A crawler's bumper is a PVC tube, 75 mm outside and 69 mm inside, with a magnetic probe along its axis. Four of these parts sit inside the tube: two where the bumper's arms hold it, two nearer its ends.

- The probe is 25 mm across and slides in from one end.
- At each place the tube has one radial 6.6 mm hole, 20 degrees aft of straight down. An M6 screw comes through it and must find a thread. At the arms it reaches to 16.6 mm from the axis; at the ends it reaches the probe and steadies it.
- A square bump presses 1,300 N across the tube at each arm.
- The part may be neither magnetic nor electrically conductive.
- The tube must flood and drain along its whole length.

That makes 48 a year.

Steadying the probe, holding the screws and keeping the tube round can all be done by one thick disc, so all four are alike. It is turned from PVC rod, which is neither magnetic nor conductive and matches the tube.

The outside is 68.6 mm, so it slides in with 0.2 mm all round and stops the tube from flattening further in a bump. There 1,300 N on 68.6 x 16 mm, less about 4 mm of the height for a notch in the rim, is about 1.3 MPa. The 25.2 mm bore guides the probe.

A thickness of 16 mm leaves 5 mm on each side of the radial M6 thread. That thread runs right into the bore: at the arms the screw gets nearly 18 mm of it, and at the ends a set screw can reach the probe. Three 10 mm holes on a 50 mm circle let water through, and the screw passes midway between two of them. Alone, the holes would neither drain the tube nor flood it fully: the lowest ends about 10 mm above the tube's floor, and water would stay that deep between the discs; the highest ends 6 mm below the tube's roof, and under water air would stay there. So the rim has four notches through the full thickness, 6 mm wide and 4 mm deep, centred 20 degrees to either side of the screw and of the point opposite it; one of them lies at the very bottom and one at the very top, whichever way round the disc goes in. They leave 4.5 mm beside the thread and nearly 4 mm beside the nearest hole.

The part in CadQuery (millimetres):

```python
"""Tube plug. Carries the gradiometer and takes the tube's screws; three holes and four notches let the tube flood and drain."""

import cadquery as cq

BUMPER_BORE = 69
CARRIER_T = 16
SENSOR_D = 25
FLOOD_HOLE = 10
NOTCH_W, NOTCH_DEPTH = 6, 4
BUMPER_TURN = 20  # the screw's angle aft of straight down

plug = (
    cq.Workplane("XY")
    .circle((BUMPER_BORE - 0.4) / 2)
    .circle((SENSOR_D + 0.2) / 2)
    .extrude(CARRIER_T / 2, both=True)
    .edges("%CIRCLE")
    .chamfer(1)
    .faces(">Z")
    .workplane(origin=(0, 0, 0))
    .polarArray(50 / 2, 90, 360, 3)
    .hole(FLOOD_HOLE)
)
plug = plug.cut(cq.Workplane("XZ").circle(6 / 2).extrude(BUMPER_BORE / 2))

# One notch lies at the tube's floor and one at its roof, whichever way round the plug goes in
for t in (-BUMPER_TURN, BUMPER_TURN):
    notches = (
        cq.Workplane("XY")
        .polarArray((BUMPER_BORE - 0.4) / 2, 90 + t, 360, 2)
        .rect(2 * NOTCH_DEPTH, NOTCH_W)
        .extrude(CARRIER_T / 2, both=True)
    )
    plug = plug.cut(notches)

result = plug
```
